On a transformer's neutral terminal, the winding's braid lies 7 mm further into the tank than the shoulder of the terminal stud that it should seat on. The gap has to be filled by something that carries up to 208 A from braid to stud. The stud has an M16 end and a shoulder 24.8 mm across; the braid's pressed end is 30 mm wide with a 17 mm hole. An M16 nut and a spring washer clamp the stack for good, under hot oil. One goes into each of 1,200 transformers a year.

All the current passes through this piece's end faces, so it is copper like the stud and the braid. It is a plain ring 7 mm long, which fills the gap.

The 17 mm bore clears the M16 thread and matches the braid's hole. Outside it measures 32 mm, a little more than the braid's width, so the pressed end is backed right across. The smaller contact is at the stud's shoulder: a ring from 17 to 24.8 mm has 256 mm², which gives 208 / 256 = 0.8 A/mm². Turning from bar leaves the two faces flat and parallel, and no tool is needed for so simple a shape.

The model, in CadQuery:

```python
"""Lead spacer. On X2, whose leads lie further back by the outer winding's build."""

import cadquery as cq

M16_CLEAR = 17
SPACER_D = 32
BUILD = {"former": 3, "inner LV": 12, "inner duct": 4, "inner barrier": 3, "HV": 42, "outer duct": 4, "outer barrier": 3, "outer LV": 12, "wrap": 1}
BRAID_T = 5
SPACER_L = BUILD["outer LV"] - BRAID_T
bore = M16_CLEAR
outside = SPACER_D
thickness = SPACER_L

result = cq.Workplane("XY").circle(outside / 2).circle(bore / 2).extrude(thickness)
```
